A trailing arm carries one sprung road wheel on the left side of a small tracked snow vehicle, and must swing 20° up and 5° down from rest. From the pivot's axis and the hull's side: the pivot is a fixed steel sleeve, 4.7 mm across and 14 mm long, with a flange on the hull, 12 mm across and 1.5 mm thick, and an M3 button head on its end; the wheel's 3.99 mm pin lies 23.5 mm away, trailing 20° down, with the wheel's spacer seated 16 mm out and a clip round the pin behind the arm, 9 mm out. A coil spring, at least 7.8 mm inside and 9.4 mm outside, ends 18.9 mm behind and 0.3 mm below the pivot, 12.5 mm out, leaning 8°, under a fixed 7.6 mm spigot, the bump stop, whose tip is 9.3 mm up the spring's axis; a curved pocket in the hull, 2.9 mm deep and 6 to 14 mm behind the pivot, can stop the rebound. A landing puts 50 N on the wheel, 27.5 mm out; 40 a year.

The wheel's load acts well outside the arm, so what counts is how firmly the two bores hold. The pivot's bore bears on 12 mm of sleeve. The wheel's pin is pressed into 3.97 mm over 6.6 mm, behind a 0.4 mm lead-in; a landing, 15.2 mm out from the middle of that, gives 50 / 26.4 + 6 x 760 / 174 = 28 MPa at the edge, the part's hardest spot and one to test.

The arm is a bar 10 x 7 mm, printed solid in PETG on its outer face so that it bends along the layers. Both bores are reamed in one jig, which keeps wheel and pivot parallel.

The spring sits only 3 mm short of the wheel's pin, so little bending reaches the bar, but the wheel's overhang still twists it with 50 x 15 = 750 N mm. Its spigot is cut away on one side to stand in line with the fixed one at full bump, where the two meet and the coils can slide across. An oblong peg, 5 mm wide, reaches 2.5 mm into the hull's pocket and stops the rebound.

The part in build123d (millimetres):

```python
"""Arm left. The pivot is the Z axis, and z = 0 the hull's side."""

import math
from build123d import *

UP = (Align.CENTER, Align.CENTER, Align.MIN)
DOWN = (Align.CENTER, Align.CENTER, Align.MAX)
M3_HEAD_CLEAR = 6.2
LEAD_IN = 0.4
PLAY = 0.2
PRESS = 0.02
HALF_W = 56
WALL = 3
LINK_R = 3.5
JOURNAL_D = 3.99
WHEEL_D = 26.5
WHEEL_Z = 2 * LINK_R + WHEEL_D / 2
ARM_L, ARM_DROOP, ARM_W, ARM_T, ARM_Y, ARM_CHAMFER, ARM_PLAY = 23.5, 20, 10, 7, 72, 0.8, 0.3
BUMP = 20
ARM_DX, ARM_DZ = ARM_L * math.cos(math.radians(ARM_DROOP)), ARM_L * math.sin(math.radians(ARM_DROOP))
PIVOT_Z = WHEEL_Z + ARM_DZ
SLEEVE_L = 14
FLANGE_T = 1.5
PIVOT_BORE = 4.8
PEG_RS, PEG_ANGLE, PEG_D, PEG_DEPTH = (9, 11), -4, 5, 2.5  # the oblong peg that stops the rebound
PERCH_DX = 15.8
PERCH_Z = 50.3
PERCH_LEAN = 8
PERCH_L = 9.2
SPIGOT_D, SPIGOT_L = 7.6, 4
SPRING_D, SPRING_FITTED = 9.4, 13.3


def polar(r, angle):
    return r * math.cos(math.radians(angle)), r * math.sin(math.radians(angle))


def turned(profile):
    """Revolves a list of (radius, z) about Z."""
    with BuildPart() as part:
        with BuildSketch(Plane.XZ):
            Polygon(*profile, align=None)
        revolve(axis=Axis.Z)
    return part.part


def bore(place, d, depth, mouth=LEAD_IN):
    """Cuts a flat-bottomed hole with a lead-in, down from a place."""
    add(place * turned([(0, 0), (0, -depth), (d / 2, -depth), (d / 2, -mouth), (d / 2 + mouth, 0)]), mode=Mode.SUBTRACT)


def spring_seat(down):
    """In an arm's frame: a place on the spring's axis, that far down from the screw of the perch, the bracket that carries the fixed spigot, with Z up the axis."""
    return Pos(PERCH_DX, PERCH_Z - PIVOT_Z, ARM_Y - HALF_W - ARM_T / 2) * Rot(0, 0, PERCH_LEAN) * Pos(0, -down) * Rot(-90, 0, 0)


def spigot(length):
    """A round peg for the spring, up from z = 0, cut flat by the faces of the plate that carries it."""
    r = SPIGOT_D / 2
    with BuildPart() as peg:
        add(turned([(0, 0), (r, 0), (r, length - 1), (r - 1, length), (0, length)]))
        Box(SPIGOT_D, ARM_T, length, align=UP, mode=Mode.INTERSECT)
    return peg.part


face, heel = ARM_Y - HALF_W, FLANGE_T + ARM_PLAY
axle, peg_end, seat = (ARM_DX, -ARM_DZ), polar(PEG_RS[1], PEG_ANGLE), spring_seat(PERCH_L + SPRING_FITTED)
with BuildPart() as arm:
    with BuildSketch(Plane.XY.offset(face - ARM_T)):
        SlotCenterPoint((ARM_DX / 2, -ARM_DZ / 2), axle, ARM_W)
    extrude(amount=ARM_T)
    chamfer(arm.faces().sort_by(Axis.Z)[-1].edges(), ARM_CHAMFER)
    with BuildSketch(Plane.XY.offset(heel)):
        Circle(ARM_W / 2)
        SlotCenterPoint(polar(PEG_RS[1] / 2, PEG_ANGLE), peg_end, PEG_D)
    extrude(amount=face - ARM_T - heel)
    with BuildSketch(Plane.XY.offset(heel)):
        SlotCenterPoint(polar(sum(PEG_RS) / 2, PEG_ANGLE), peg_end, PEG_D)
    extrude(amount=-heel - PEG_DEPTH)

    # The spring's seat, and its spigot, which at full bump meets the perch's end to end and in line, so that the coils slide from one to the other
    with Locations(seat):
        Box(SPRING_D - 1, ARM_T - 2 * ARM_CHAMFER, WALL + 1, align=DOWN)
        Cylinder(SPRING_D / 2 + PLAY, WALL, align=UP, mode=Mode.SUBTRACT)
    with BuildPart():
        add(seat * Pos(0, 0, -1) * spigot(SPIGOT_L + 1.5))
        add(Rot(0, 0, -BUMP) * spring_seat(PERCH_L + 3 * SPIGOT_L) * spigot(2 * SPIGOT_L), mode=Mode.INTERSECT)

    with Locations((0, 0, face)):
        CounterBoreHole(PIVOT_BORE / 2, M3_HEAD_CLEAR / 2, face - SLEEVE_L + PLAY)
    bore(Pos(*axle, face), JOURNAL_D - PRESS, ARM_T)

result = arm.part
```
